This housing is the body of a small rock crawler's rear axle, 20 a year, for dusty courses. From the axle's middle, in mm (x forward, y across, z up), it holds a pinion tilted up 15 degrees, in a 13 x 5 flanged bearing seated from 13.8 along the pinion's axis and a 10 x 4 one with its flange at 26; a spool with a 23 mm ring gear, which must drop in complete with its 11 x 3 bearings at y = ±13.2 to ±16.2; and 11 x 4 wheel bearings with flanges at y = ±64. Link balls, 6 wide, sit at (13.9, ±22.5, -3.5) and (11.5, ±4.3, 26), shock balls at (3.9, ±22.5, 11.3), and a 52 x 28 x 14 battery rides on top. A wheel at y = 68 can land with 42 N, and the larger pinion bearing takes 380 N.

So many seats, lugs and tubes at odd angles in one piece suit powder-printed nylon, and 20 a year don't pay for a mould. The bearing seats are reamed after printing.

The bowl is open on a plane through the wheel axis, square to the pinion. The spool drops into half seats there, and a screwed cover closes them.

The tubes are 14.6 mm over an 11 mm bore, a wall of 1.8 mm. A landing bends them at the links with 42 x 45.5 = 1,900 N mm, which is 9 MPa. The larger pinion bearing presses on its seat with 380 / (13 x 4) = 7 MPa.

The lower links sit in forks, so their screws are held at both ends. The upper balls are 2.6 mm apart, and a tower of just that thickness stands between them. Behind it a tray with a 3 mm floor and a 3 mm lip holds the battery, with gaps in its end walls for a 10 mm strap.

The model, in CadQuery:

```python
"""Rear housing."""

from math import acos, atan2, cos, degrees, hypot, radians, sin, sqrt
import cadquery as cq

WHEELBASE = 216
TRACK = 136
TYRE_D = 94
HUB_Z, WHEEL_Y = TYRE_D / 2, TRACK / 2
PLATE_GAP = 55
PLATE_Y = PLATE_GAP / 2
SHOCK_TOP, UPPER_PIVOT, LOWER_PIVOT = (74, 106.5), (21.5, 80.5), (12, 65.5)  # x back from the vehicle's middle, z up from the ground
M2_CLEAR = 2.2
BALL_L = 6
LOWER_LINK, LOWER_DROP, LOWER_Y = 85, 22, 22.5
UPPER_LINK, UPPER_DROP, TOWER_T = 78, 7.5, 2.6
LINK_Y, UPPER_Y = PLATE_Y - BALL_L / 2, (TOWER_T + BALL_L) / 2
SHOCK_L, SHOCK_LEAN, SHOCK_Y, FOOT_Y = 57, 32, 19, 22.5
FOOT_SKEW = 25  # the shock's lower screw is turned about the shock, as on the front axle, where a straight driver has to pass the steering
MF104 = (4, 10, 4, 11.6, 0.8, 5.6)
F624, MF115, MF117 = (4, 13, 5, 15, 1, 6), (5, 11, 4, 12.6, 0.8, 6.4), (7, 11, 3, 12.2, 0.6, 8.1)
END_FLOAT = 0.3
BOSS_R = 2.7
PRESSED = -0.02
PINION_TILT = 15
SPOOL_HALF = 13.2
PINION_BEARING, PINION_POCKET, SNOUT_END, SNOUT_D, SNOUT_ROOT_D = 12.8, 5.5, 26, 13.6, 19
BOWL_R, BOWL_WALL, BOWL_FLAT, TUBE_D, SADDLE_D, COVER_LAP, COVER_PLAY = 12.6, 1.7, 7.5, 14.6, 17.6, 2, 0.25
LID_SCREWS, LID_FLANGE_W, LID_FLANGE_H, LID_FLANGE_T = [(y, w) for y in (-10.8, 10.8) for w in (-13.6, 13.6)], 28, 32.6, 2.5
LUG_R, CHEEK_T, LUG_T, FORK_PLAY, FORK_LEAD, DECK_Z, DECK_T = 3.2, 2.5, 6, 0.2, 0.5, 19.8, 3
BOWL_HALF, SPOOL_TIP = SPOOL_HALF + MF117[4], SPOOL_HALF + MF117[2]
OPENING_HALF = SPOOL_TIP + END_FLOAT
SADDLE_TO = OPENING_HALF + COVER_LAP
HEX_FROM = -2.9
PACK = (52, 28, 14)
STRAP_W = 10
TRAY_LIP = 3
TRAY_PLAY = 0.6
TRAY_WALL = 1.4


def toward(start, angle, distance):
    return start[0] + distance * cos(radians(angle)), start[1] + distance * sin(radians(angle))


def bearing_of(start, end):
    return degrees(atan2(end[1] - start[1], end[0] - start[0]))


def square_to(axis, way):
    """The direction nearest to way that is square to this unit axis."""
    return (way - axis * way.dot(axis)).normalized()


LOWER_EYE = (WHEELBASE / 2 - LOWER_PIVOT[0] - sqrt(LOWER_LINK**2 - LOWER_DROP**2 - (LINK_Y - LOWER_Y) ** 2), LOWER_PIVOT[1] - LOWER_DROP - HUB_Z)
UPPER_EYE = (WHEELBASE / 2 - UPPER_PIVOT[0] - sqrt(UPPER_LINK**2 - UPPER_DROP**2 - (LINK_Y - UPPER_Y) ** 2), UPPER_PIVOT[1] - UPPER_DROP - HUB_Z)
SHOCK_EYE = toward((WHEELBASE / 2 - SHOCK_TOP[0], SHOCK_TOP[1] - HUB_Z), -90 - SHOCK_LEAN, sqrt(SHOCK_L**2 - (FOOT_Y - SHOCK_Y) ** 2))
WHEEL_BEARING = WHEEL_Y + HEX_FROM - END_FLOAT
REAR_TUBE_END = WHEEL_BEARING - MF115[4]
PINION_PLANE = cq.Plane(cq.Vector(0, 0, 0), cq.Vector(0, 1, 0), cq.Vector(cos(radians(PINION_TILT)), 0, sin(radians(PINION_TILT))))
Z = cq.Vector(0, 0, 1)


def peg(d, start, end):
    """A cylinder from one point to another."""
    start = cq.Vector(start)
    way = cq.Vector(end) - start
    return cq.Workplane(obj=cq.Solid.makeCylinder(d / 2, way.Length, start, way))


def block(xs, ys, zs):
    centre = (sum(xs) / 2, sum(ys) / 2, sum(zs) / 2)
    return cq.Workplane("XY", origin=centre).box(abs(xs[1] - xs[0]), abs(ys[1] - ys[0]), abs(zs[1] - zs[0]))


def seat(d, start, end, lead=0.3, fit=PRESSED):
    """A reamed hole with a lead-in at its mouth."""
    d += fit
    start = cq.Vector(start)
    mouth = cq.Solid.makeCone(d / 2 + lead, d / 2, lead, start, cq.Vector(end) - start)
    return peg(d, start, end).union(mouth)


def belt(workplane, *circles):
    """The outline that a belt round these (centre, radius) circles takes."""
    touching = []
    for a, ra in circles:
        for b, rb in circles:
            span = hypot(b[0] - a[0], b[1] - a[1])
            if span > abs(ra - rb):
                turn = bearing_of(a, b) - degrees(acos((ra - rb) / span))
                if all((c[0] - a[0]) * cos(radians(turn)) + (c[1] - a[1]) * sin(radians(turn)) + rc <= ra + 1e-6 for c, rc in circles):
                    touching.append((turn % 360, toward(a, turn, ra), b, rb))
    touching.sort()
    outline = workplane.moveTo(*touching[0][1])
    for (turn, _, b, rb), (next_turn, start, _, _) in zip(touching, touching[1:] + touching[:1]):
        middle = turn + (next_turn - turn) % 360 / 2
        outline = outline.lineTo(*toward(b, turn, rb)).threePointArc(toward(b, middle, rb), start)
    return outline.close()


PINION_SEAT = PINION_BEARING + F624[4]
TRAY_X, LID_BOSS = -TRAY_PLAY - PACK[1] / 2, 7.8


def bowl(wall, half):
    """The gear case of an axle, or the room in it, turned about y."""
    side = [(BOWL_R + wall, BOWL_FLAT + wall / 2), (MF117[3] / 2 + 0.6 + wall, half), (0, half)]
    return cq.Workplane("XY").polyline(side + [(r, -y) for r, y in side[::-1]]).close().revolve(360, (0, 0, 0), (0, 1, 0))


def lid_flange():
    outline = cq.Sketch().rect(LID_FLANGE_W, LID_FLANGE_H).vertices().fillet(BOSS_R)
    return cq.Workplane(PINION_PLANE).placeSketch(outline).extrude(LID_FLANGE_T)


def on_pinion_axis(x, y=0, w=0):
    return PINION_PLANE.toWorldCoords((y, w, x))


def foot_screw(side):
    """A shock's lower ball, and the way to its screw's head."""
    lean, skew = radians(SHOCK_LEAN), radians(FOOT_SKEW)
    return cq.Vector(SHOCK_EYE[0], side * FOOT_Y, SHOCK_EYE[1]), cq.Vector(sin(skew) * cos(lean), side * cos(skew), -sin(skew) * sin(lean))


def cover_side(half):
    """All that lies on the cover's side of the joint face, this far to either side."""
    return cq.Workplane(PINION_PLANE).rect(2 * half, 2 * LID_FLANGE_H).extrude(-LID_FLANGE_H)


def fork_prong(y, away, t):
    """One side of a lower link's fork: its face lies at y, with a lead-in all round."""
    outline = belt(cq.Workplane("XZ", origin=(0, y, 0)), (LOWER_EYE, LUG_R), ((0, 0), TUBE_D / 2 - 0.6))
    return outline.extrude(-away * t).faces("<Y" if away > 0 else ">Y").chamfer(FORK_LEAD)


def axle_housing(tube_end):
    """What both axles share: bowl, pinion snout, tubes, the upper links' tower and the lugs for lower links and shocks."""
    snout_root = on_pinion_axis(PINION_SEAT + PINION_POCKET)
    housing = (
        bowl(BOWL_WALL, BOWL_HALF + 1.2)
        .union(peg(SADDLE_D, (0, -SADDLE_TO, 0), (0, SADDLE_TO, 0)))
        .union(peg(SNOUT_ROOT_D, (0, 0, 0), snout_root))
        .union(cq.Solid.makeCone(SNOUT_ROOT_D / 2, SNOUT_D / 2, SNOUT_END - PINION_SEAT - PINION_POCKET, snout_root, PINION_PLANE.zDir))
        .union(lid_flange())
    )
    for y, w in LID_SCREWS:
        housing = housing.union(peg(2 * BOSS_R - 0.2, on_pinion_axis(0, y, w), on_pinion_axis(LID_BOSS, y, w)))
    tower = belt(cq.Workplane("XZ"), (UPPER_EYE, LUG_R), ((3, 12), 3), ((13, 8), 3))
    housing = housing.union(tower.extrude(TOWER_T / 2, both=True))
    for side in (-1, 1):
        housing = housing.union(fork_prong(side * (LOWER_Y + BALL_L / 2 + FORK_PLAY), side, CHEEK_T))
        housing = housing.union(fork_prong(side * (LOWER_Y - BALL_L / 2), -side, LUG_T))
        foot, way = foot_screw(side)
        lug_plane = cq.Plane(foot - way * ((BALL_L + LUG_T) / 2), square_to(way, Z * -1), way)
        lug = belt(cq.Workplane(lug_plane), ((0, 0), LUG_R - 0.4), ((7, 0), 3.5))
        housing = housing.union(lug.extrude(LUG_T / 2, both=True))
    housing = housing.cut(cover_side(SADDLE_TO + COVER_PLAY))
    for side in (-1, 1):
        housing = housing.union(peg(TUBE_D, (0, side * OPENING_HALF, 0), (0, side * tube_end, 0)))
    housing = (
        housing.cut(bowl(0, BOWL_HALF))
        .cut(peg(F624[3] + 0.8, (0, 0, 0), on_pinion_axis(PINION_SEAT)))
        .cut(seat(F624[1], on_pinion_axis(PINION_SEAT), snout_root))
        .cut(seat(MF104[1], on_pinion_axis(SNOUT_END), (0, 0, 0)))
        .cut(peg(M2_CLEAR, (UPPER_EYE[0], -TOWER_T, UPPER_EYE[1]), (UPPER_EYE[0], TOWER_T, UPPER_EYE[1])))
    )
    for y, w in LID_SCREWS:
        housing = housing.cut(peg(1.7, on_pinion_axis(0, y, w), on_pinion_axis(LID_BOSS - 1.5, y, w)))
    for side in (-1, 1):
        foot, way = foot_screw(side)
        ball = (LOWER_EYE[0], side * LOWER_Y, LOWER_EYE[1])
        housing = (
            housing.cut(seat(MF115[1], (0, side * tube_end, 0), (0, 0, 0)))
            .cut(peg(M2_CLEAR, ball, (LOWER_EYE[0], side * (LOWER_Y + BALL_L), LOWER_EYE[1])))
            .cut(peg(1.6, ball, (LOWER_EYE[0], side * (LOWER_Y - BALL_L / 2 - LUG_T), LOWER_EYE[1])))
            .cut(peg(1.6, foot, foot - way * (BALL_L / 2 + LUG_T + 0.6)))
        )
    return housing


def deck_root():
    """The web that joins a deck to the top of the bowl and to the tower."""
    return cq.Workplane("XZ").polyline([(-3.8, 15), (5, 13), (5, DECK_Z), (-3.8, DECK_Z)]).close().extrude(7.5, both=True)


def make_rear_housing():
    """With long tubes and the pack's tray."""
    tray = (
        cq.Workplane("XY", origin=(TRAY_X, 0, DECK_Z - DECK_T))
        .rect(PACK[1] + 2 * (TRAY_PLAY + TRAY_WALL), PACK[0] + 2 * (TRAY_PLAY + TRAY_WALL))
        .extrude(DECK_T + TRAY_LIP)
        .edges("|Z")
        .fillet(1.5)
    )
    housing = (
        axle_housing(REAR_TUBE_END)
        .union(deck_root())
        .union(tray)
        .cut(block((2 * TRAY_X, 0), (-PACK[0] / 2 - TRAY_PLAY, PACK[0] / 2 + TRAY_PLAY), (DECK_Z, DECK_Z + TRAY_LIP)))
    )
    for side in (-1, 1):
        housing = housing.cut(block((TRAY_X - STRAP_W / 2 - 0.3, TRAY_X + STRAP_W / 2 + 0.3), (side * PACK[0] / 2, side * PACK[0]), (DECK_Z - DECK_T, DECK_Z + TRAY_LIP)))
    return housing


result = make_rear_housing()
```
